In a toy's hand pump, a soft seal has to push water at 1.5 bar and also draw it back at up to 0.9 bar of suction. If a child blocks the toy, it sees 10 bar. The bore is smooth polypropylene, 11 mm wide, with a lead-in that opens to 12 mm at the mouth; the stroke is 18 mm.

The seal sits on the end of a plastic piston. From the piston's 10.6 mm disc stands a neck 6.4 mm thick and 1.6 mm long, then a button 7.6 mm thick and 1.6 mm long, its front edge chamfered by 0.5 mm. A child fits the seal by hand. Its drag should also help to hold the toy's arm, yet a finger must still move it easily. Plain water, silicone oil on the bore, 180,000 a year.

Water has to be held in both directions, so the seal is a cap with two lips, one near its face and one near its back. An O-ring would need a groove and would be harder for a child to seat.

Nitrile of 50 Shore A is soft enough to stretch over the button: 7.6 / 6.4 is 19%. It then fills the neck, so suction cannot pull it off. The face is 1.3 mm thick over the button, and the whole cap is 4.5 mm long.

The lips are 11.8 mm across, 0.4 mm of squeeze all round in the 11 mm bore. Their crests are only 0.25 mm wide and the waist between them drops to 10.1 mm, so little rubber rubs. I estimate 33 N of pressing force and some 4 N of drag, to be tested. The mould parts at the cap's back, which keeps flash away from the lips.

CAD program (FreeCAD, mm):

```python
"""Master seal."""

import FreeCAD as App
import Part
from FreeCAD import Vector

MASTER_BORE = 11
PISTON_DISC, PISTON_NECK, PISTON_BUTTON, PISTON_CROWN = 1.0, 1.6, 1.6, 1.3
LIPS, LIP_WIDE, LIP_RELIEF = (0.8, 3.5), 0.25, 0.45  # narrow crests on the rubber cap
MASTER_SQUEEZE = 0.4


def turned(profile):
    """A profile of (radius, level) revolved about the X axis."""
    points = [Vector(level, radius, 0) for radius, level in profile]
    face = Part.Face(Part.makePolygon(points + points[:1]))
    return face.revolve(Vector(0, 0, 0), Vector(1, 0, 0), 360)


PISTON = PISTON_DISC + PISTON_NECK + PISTON_BUTTON + PISTON_CROWN


def button_profile(bore, face):
    """The button that locks the rubber cap to the rod, from the cap's back to the button's face."""
    neck, button, front = bore / 2 - 2.3, bore / 2 - 1.7, face + PISTON_CROWN
    return [(neck, front + PISTON_BUTTON + PISTON_NECK), (neck, front + PISTON_BUTTON), (button, front + PISTON_BUTTON), (button, front + 0.5), (button - 0.5, front), (0, front)]


bore = MASTER_BORE
squeeze = MASTER_SQUEEZE

lip, waist, (first, second) = bore / 2 + squeeze, bore / 2 - LIP_RELIEF, LIPS
outside = [(0, 0), (waist - 0.2, 0), (lip, first), (lip, first + LIP_WIDE), (waist, first + LIP_WIDE + 0.5),
           (waist, second - 0.5), (lip, second), (lip, second + LIP_WIDE), (waist, PISTON - PISTON_DISC)]
cap = turned(outside + button_profile(bore, 0))

result = cap
Part.show(result)
```
